The lid closes a drone's slide-in battery pack and hangs the whole pack, about 40 g, under the aircraft. The pack slides forward until it stops on a bulkhead. 100,000 a year.

Datum: middle plane, bulkhead face (y toward the tail), underside of the aircraft's ledges (height 0).

- Ledges: two a side, y 20 to 32 and 50 to 62, 1.1 thick, inner edges at x ±12.8. Guide walls at x ±15; deck at height 2.5.
- Pack walls: about 45 mm apart inside, narrowing to 42.6 near the tail; rim at -0.2; ribs at -1.3 carry the lid.
- Screw bosses, for 1.4 x 4 screws: (±19, 10.5) and (±17.9, 40), tops at -2.9.
- Latch at y 7.2: upright stem 2.6 across, top at -5.6. Its spring, 3.8 across, needs a seat at -9.1. Its tongue, top at -15.4, must stop after rising 1.4.
- Circuit board: upper face at -5.2, screws at (-11.5, 17.3) and (6, 29.6).
- Battery socket, on the board's upper face: x 8 to 16, y 1.6 to 16.6, top at -1.4. It must reach through the lid's front to the plug on the bulkhead, whose face is at y 1.2.
- Sheet over the cell: top at -7.95, to be held down.
- Falls of 1 m.

Hooks normally need side cores. Here the plate has a window under each of the four hooks, so the mould's core reaches up through it and a plain two-part tool does the job. The part is ABS, with a 1.1 mm plate resting on the ribs.

- **Hooks:** each is 10 mm long and laps 2 mm over its ledge, with 0.1 mm between them and 0.2 mm at the guide wall. Their front ends taper aside and ramp, so a pack that starts crooked finds its way.
- **Stops:** two tabs at the front meet the bulkhead.
- **Latch:** a sleeve guides the stem, and its end at -9.1 seats the spring. A front skirt reaches down to -14.0, where it stops the tongue after 1.4 mm.
- **Underside:** two bosses carry the board. One rib ahead of it and two behind press on the sheet. A notch through the skirt and the plate's front edge, 8.3 mm wide at its foot, lets the battery socket through.
- **Screws:** four sunk lugs clamp the lid to the pack's bosses, with the heads below the sliding face.

A low wall at the tail closes the gap under the deck.

The model, in build123d:

```python
"""Pack lid, in the drone's own coordinates: the bulkhead's face is at y = -10, and the underside of the ledges at z = 25."""

import functools
import math
from build123d import *

WALL = 1.1  # shells and battery
THIN = 1.0  # round the sunk screw heads
DRAFT, PIN_DRAFT, SHUT_DRAFT = 1.0, 0.6, 3.0
SMALL = dict(d=1.4, length=4, head=2.7, pilot=1.1, clear=1.6, sink=2.9, boss=3.4)  # thread-forming screws
TIP_ROOM = 0.55  # pilot hole under a screw's tip
SEAM = 36.5  # parting of the shells and of the arms
FUSELAGE = [(-61, 24.7, 50.6), (-40, 24.7, 51.6), (-15, 24.6, 52), (30, 23.8, 50.6), (68, 22.8, 47.4)]  # y, half width, roof
BELLY_Z = 5.2
BELLY_RADII = (165, 4.6, 100)
TAIL = [(4, 57.5, 12.5), (25, 65, 4.6), (SEAM, 65.5, 4.6), (SEAM + 1.5, 65.47, 4.6), (54, 62, 4.6)]  # z, y in the middle, fall over TAIL_HALF
TAIL_HALF = 27
PLATE_Z = 27.5
BAY_TOP = 25
BAY_GAP = 0.2
BOARD_T = 1.0
PACK_BOARD_SIZE = (32, 20)
PACK_BOARD_AT = (0, 12.8, 18.8)
PACK_BOARD_HOLES = [(-11.5, -5.5), (6, 6.8)]
BULKHEAD_Y = -10
BULKHEAD_TOP = 26
RAILS, RAIL_X, RAIL_W, RAIL_PLAY = ((10, 22), (40, 52)), 15, 2.2, 0.2
LEAD_RUN, LEAD_SIDE, RAMP_RUN, RAMP_TIP = 3, 1.2, 1.4, 0.5  # the ends of rails and hooks taper aside, and ramp down to a thin tip
PACK_TOP = BAY_TOP - BAY_GAP
LID_FRONT, LID_HALF, LID_STOPS, GATE_FLAT = -8, 19.5, (18, 21), 0.5  # the flat keeps the gate's scar clear of the case
LID_SCREWS, LID_SEAT = [(19, 0.5), (17.9, 30)], 22.1  # into the case and into the cover
BUTTON_Y = -2.8
LATCH_Z = 8.1
LATCH_T = 1.5
LATCH_TRAVEL = 1.4
STEM_D = 2.6
SLEEVE_Z = 15.9
LATCH_TOP = LATCH_Z + LATCH_T
CELL_SIZE = (30, 48, 8)
CELL_Y = 28.5
CELL_Z = 7.8
PAD_SIZE, PAD_SQUEEZE = (20, 46, 1), 0.25
GUARD_SIZE = (30.6, 52, 0.5)
GUARD_RIB_X = 7
GUARD_Z = CELL_Z + CELL_SIZE[2] + PAD_SIZE[2] - PAD_SQUEEZE
PLUG_X = 12
PLUG_SIZE = (8, 3.8)
PLUG_Z = PACK_BOARD_AT[2] + BOARD_T


def lean(height, draft=DRAFT):
    return abs(height) * math.tan(math.radians(draft))


def both_sides(half):
    return [*half, *[(-p[0], *p[1:]) for p in reversed(half)]]


def pair(x, *rest):
    return [(x, *rest), (-x, *rest)]


def oblong(x0, x1, y0, y1, r=0):
    return [(x0, y0, r), (x1, y0, r), (x1, y1, r), (x0, y1, r)]


def inset(points, by):
    """An outline of corners (u, v) or (u, v, radius), moved inward."""
    flat = [Vector(*p[:2]) for p in points]
    turn = math.copysign(1, sum(a.cross(b).Z for a, b in zip(flat, flat[1:] + flat[:1])))
    moved = []
    for k, p in enumerate(flat):
        a, b = (p - flat[k - 1]).normalized(), (flat[(k + 1) % len(flat)] - p).normalized()
        q = p + Vector(-a.Y - b.Y, a.X + b.X) * (turn * by / (1 + a.dot(b)))
        r = points[k][2] if len(points[k]) > 2 else 0
        moved.append((q.X, q.Y, r and max(r - by * math.copysign(1, turn * a.cross(b).Z), 0.15)))
    return moved


def outline(points, level, plane=Plane.XY):
    flat, ends = [Vector(*p[:2], level) for p in points], []
    for k, p in enumerate(flat):
        a, b = (flat[k - 1] - p).normalized(), (flat[(k + 1) % len(flat)] - p).normalized()
        r, half = points[k][2] if len(points[k]) > 2 else 0, math.acos(a.dot(b)) / 2
        ends.append((p + a * (r / math.tan(half)), r and p + (a + b).normalized() * (r / math.sin(half) - r), p + b * (r / math.tan(half))))
    edges = []
    for (start, middle, end), following in zip(ends, ends[1:] + ends[:1]):
        if isinstance(middle, Vector):
            edges.append(Edge.make_three_point_arc(*map(plane.from_local_coords, (start, middle, end))))
        edges.append(Edge.make_line(*map(plane.from_local_coords, (end, following[0]))))
    return Wire(edges)


def stack(levels, plane=Plane.XY):
    """Straight faces from outline to outline."""
    return Solid.make_loft([outline(points, level, plane) for level, points in levels], ruled=True)


def prism(points, start, end, draft=DRAFT, plane=Plane.XY):
    """The outline holds at start; with a positive draft it shrinks toward end."""
    if not draft:
        return Solid.extrude(Face(outline(points, start, plane)), plane.z_dir * (end - start))
    return stack([(start, points), (end, inset(points, lean(end - start, draft)))], plane)


def peg(at, start, end, d, draft=DRAFT, plane=Plane.XY):
    """A round boss or core pin, d across at start."""
    base = Plane(plane.from_local_coords((*at, start)), x_dir=plane.x_dir, z_dir=plane.z_dir * math.copysign(1, end - start))
    if not draft:
        return Solid.make_cylinder(d / 2, abs(end - start), base)
    return Solid.make_cone(d / 2, d / 2 - lean(end - start, draft), abs(end - start), base)


def across(points, half=60):
    """A side profile (y, z), carried right across the body."""
    return prism(points, -half, half, 0, Plane.YZ)


def pilot(at, face, seat, screw, plane=Plane.XY):
    """The blind hole that a screw forms its thread in; its head bears at seat."""
    way = math.copysign(1, face - seat)
    return peg(at, face - way * 0.1, seat + way * (screw["length"] + TIP_ROOM), screw["pilot"], 0, plane)


def sunk(at, outside, seat, through, screw, plane=Plane.XY):
    """Counterbore and clearance hole."""
    return peg(at, seat, outside, screw["sink"], -PIN_DRAFT, plane) + peg(at, (seat + outside) / 2, through, screw["clear"], 0, plane)


def on_board(at, spot):
    return (at[0] + spot[0], at[1] + spot[1])


def mirrored(shapes):
    return [*shapes, *[s.mirror(Plane.YZ) for s in shapes]]


def hull_section(y, half, crown, radii, wall):
    """Two side arcs, two corners and a crown, from the seam up to the roof or down to the belly."""
    side, corner, top = radii
    way, tip = math.copysign(1, crown - SEAM), math.radians(DRAFT)
    a, b = Vector(half - side * math.cos(tip), -side * math.sin(tip)), Vector(0, abs(crown - SEAM) - top)
    span = (b - a).length
    run = ((side - corner) ** 2 - (top - corner) ** 2 + span**2) / (2 * span)
    ahead = (b - a) / span
    c = max((a + ahead * run + Vector(-ahead.Y, ahead.X) * (s * math.sqrt((side - corner) ** 2 - run**2)) for s in (1, -1)), key=lambda p: p.X + p.Y)
    foot = -1 if wall else 0
    first = (Vector(math.sqrt((side - wall) ** 2 - (foot - a.Y) ** 2), foot - a.Y)).normalized()
    second, third = (c - a).normalized(), (c - b).normalized()
    arcs = [[centre + v * (r - wall) for v in (u, (u + w).normalized(), w)] for centre, r, u, w in ((a, side, first, second), (c, corner, second, third))]
    flip = lambda p: Vector(-p.X, p.Y)
    arcs += [[arcs[1][2], b + Vector(0, top - wall), flip(arcs[1][2])], *[[flip(p) for p in reversed(arc)] for arc in reversed(arcs)]]
    place = lambda p: (p.X, y, SEAM + way * p.Y)
    return Wire([*[Edge.make_three_point_arc(*map(place, arc)) for arc in arcs], Edge.make_line(place(arcs[-1][2]), place(arcs[0][0]))])


def before_tail(wall):
    """All that lies ahead of the rounded, slanted tail."""
    rows = []
    for z, y, fall in TAIL:
        y -= wall * (1.3 if z < BAY_TOP else 1.05)
        ends = [(-TAIL_HALF, y - fall, z), (-TAIL_HALF, -80, z), (TAIL_HALF, -80, z), (TAIL_HALF, y - fall, z)]
        rows.append(Wire([*[Edge.make_line(p, q) for p, q in zip(ends, ends[1:])], Edge.make_three_point_arc(ends[3], (0, y, z), ends[0])]))
    return Solid.make_loft(rows, ruled=True)


@functools.cache
def belly(wall=0):
    return Solid.make_loft([hull_section(y, half, BELLY_Z, BELLY_RADII, wall) for y, half, _ in FUSELAGE]) & before_tail(wall)


def hook_windows():
    """Open under each hook; their roofs form the ramps at the hooks' front ends."""
    x, hook, windows = RAIL_X - RAIL_W - RAIL_PLAY, BAY_TOP + WALL + RAIL_PLAY / 2, []
    for y0, y1 in RAILS:
        shaft = prism(inset(oblong(x, RAIL_X, y0 + 0.7, y1 - 0.7), lean(WALL, SHUT_DRAFT)), hook + WALL, PACK_TOP - WALL - 0.2, -SHUT_DRAFT)
        tip = hook + WALL - RAMP_TIP
        windows.append(shaft & across([(y0, tip), (y0 + 1, tip), (y0 + 1 + RAMP_RUN, hook), (y1, hook), (y1, 20), (y0, 20)]))
    return mirrored(windows)


def lid_holes():
    """Holes that are formed from above."""
    holes = [sunk(at, PACK_TOP + 1, LID_SEAT + WALL, LID_SEAT - 0.2, SMALL) for spot in LID_SCREWS for at in pair(*spot)]
    half = PLUG_SIZE[0] / 2 + 0.15
    return [*holes, prism(oblong(PLUG_X - half, PLUG_X + half, LID_FRONT - 1, LID_FRONT + 2.5), PLUG_Z - 0.1, PACK_TOP + 1, -SHUT_DRAFT)]


under, hook = PACK_TOP - WALL, BAY_TOP + WALL + RAIL_PLAY / 2
with BuildPart() as lid:
    plan = section(belly(WALL + 0.15), Plane.XY.offset(under), mode=Mode.PRIVATE)
    tapered = both_sides([(LID_STOPS[1], LID_FRONT), (LID_STOPS[1] + 3, LID_FRONT + 11), (LID_STOPS[1] + 3, plan.bounding_box().max.Y - GATE_FLAT)])  # its front enters the belly clear of the walls
    add(extrude(plan, WALL, dir=(0, 0, 1), mode=Mode.PRIVATE) & prism(tapered, 0, 30, 0))
    add(prism(oblong(-LID_HALF, LID_HALF, LID_FRONT, LID_FRONT + WALL + 0.25), under, LATCH_TOP + LATCH_TRAVEL, 0.52))  # its edge stops the latch
    add(prism(oblong(-18, 18, 59.3, 59.3 + WALL), PACK_TOP, PLATE_Z - BAY_GAP, 0))  # closes the bay behind
    x = RAIL_X - RAIL_W - RAIL_PLAY
    for y0, y1 in RAILS:  # hooks, tapered at the front
        edge = RAIL_X - RAIL_PLAY
        add(mirrored([prism(oblong(x - WALL, x, y0 + 1, y1 - 1), PACK_TOP, hook, 0)]))
        add(mirrored([prism([(x - WALL, y0 + 1), (edge - LEAD_SIDE, y0 + 1), (edge, y0 + 1 + LEAD_RUN), (edge, y1 - 1), (x - WALL, y1 - 1)], hook, hook + WALL, 0)]))
    add(across([(LID_FRONT - 1, PACK_TOP - 1), (LID_FRONT + 2, PACK_TOP + 0.5), (LID_FRONT - 1, PACK_TOP + 0.5)], LID_STOPS[0] - 0.2), mode=Mode.SUBTRACT)  # leads under the rails
    add(mirrored([prism(oblong(*LID_STOPS, BULKHEAD_Y + lean(BULKHEAD_TOP - under, 0.52), LID_FRONT + 1), under, PACK_TOP, 0)]))  # home, these meet the bulkhead before the socket meets the plug
    ahead, aft = PACK_BOARD_AT[1] - PACK_BOARD_SIZE[1] / 2 - 0.6, PACK_BOARD_AT[1] + PACK_BOARD_SIZE[1] / 2 + 3  # ribs round the board press the guard, and so the cell, down
    ribs = [oblong(-14, 6.5, ahead - WALL, ahead), *[oblong(u - WALL / 2, u + WALL / 2, aft, CELL_Y + PAD_SIZE[1] / 2) for u in (GUARD_RIB_X, -GUARD_RIB_X)]]
    add([prism(rib, GUARD_Z + GUARD_SIZE[2], under, -PIN_DRAFT) for rib in ribs])
    add(hook_windows(), mode=Mode.SUBTRACT)
    add([peg(at, LID_SEAT, PACK_TOP - 0.2, SMALL["sink"] + 2 * THIN, 0) for spot in LID_SCREWS for at in pair(*spot)])
    add(peg((0, BUTTON_Y), SLEEVE_Z, under, STEM_D + 2.5, -PIN_DRAFT))
    add(peg((0, BUTTON_Y), under, SLEEVE_Z, STEM_D + 0.15, -PIN_DRAFT), mode=Mode.SUBTRACT)
    for spot in PACK_BOARD_HOLES:
        add(peg(on_board(PACK_BOARD_AT, spot), PLUG_Z, under, SMALL["boss"], -DRAFT))
        add(pilot(on_board(PACK_BOARD_AT, spot), PLUG_Z, PACK_BOARD_AT[2], SMALL), mode=Mode.SUBTRACT)
    add(lid_holes(), mode=Mode.SUBTRACT)

result = lid.part
```
